If a robot's waist runs past its end at full speed, this part has to stop it and may be spoilt in doing so. It stands upright in a cast-iron socket, 40 mm across and 60 mm deep; depth and heights are from the washer's milled seat at the socket's mouth, and the cast rim round the rest stands 3 mm higher. A steel dog on the turret comes round at 172 mm radius, between 83 and 108 mm height, and the turret's underside passes at 108. About 1,170 J must be absorbed within 20° of turn, with no more than 30 kN on the iron. A washer's edge reaches to 18 mm from the axis, just over the mouth, to hold the part down. A bought buffer sleeve of 24 mm nominal bore and 30 mm length softens light touches. Fitters change it on site: with the waist at 0, it lifts out through a 46 mm notch in the turret's rim. 300 a year.

At 172 mm radius, 20° is 60 mm of travel, so the part must bend a long way without breaking. That calls for soft steel: S235 turned from hot-rolled bar, since drawn bar has lost much of its stretch.

The shank is 39.9 mm across and slides into its socket. Above it a 75 mm neck tapers from 32 to 24 mm. With the dog pushing 94 mm above the root, bending starts near 32³/6 × 215 / 94 = 12 kN, as S235 bar over 40 mm thick is only sure of 215 MPa, and hardening takes it to an estimated 28 kN. The taper keeps the stress at mid-neck near 90 % of the root's, so a long stretch yields instead of one ring.

The root flares to only 35 mm, which leaves a ledge for the washer. The tip ends at 105 mm: it overlaps the dog by 22 mm and clears the turret by 3. Estimated travel is 19°, to be tested.

CAD program (OpenSCAD, mm):

```openscad
// Waist stop pin.

$fn = 96;

LEAD = 0.8;

// A pin of mild steel: z = 0 on top of its shank. Its sleeve takes a nudge;
// in an overrun its neck bends, and the pin is renewed.
// Estimated to take 1170 J in 19 degrees of the waist, with 28 kN at most.
shank_d = 40;
shank = 60;
neck_d = 32;  // at the root; it tapers to the tip, so that the strain is spread
neck = 75;
tip_d = 24;
tip = 30;

STOP_PLAY = 0.1;
STOP_FLARE = [1.5, 4];

// From the shank's end to the tip.
function stop_profile() =
    let (r = (shank_d - STOP_PLAY) / 2, neck_r = neck_d / 2, tip_r = tip_d / 2, end = neck + tip)
    [
        [r - LEAD, -shank],
        [r, LEAD - shank],
        [r, 0],
        [neck_r + STOP_FLARE[0], 0],
        [neck_r, STOP_FLARE[1]],
        [tip_r, neck],
        [tip_r, end - LEAD],
        [tip_r - LEAD, end]
    ];

module stop_pin() {
    rotate_extrude()
        polygon(concat([[0, -shank]], stop_profile(), [[0, neck + tip]]));
}

stop_pin();
```
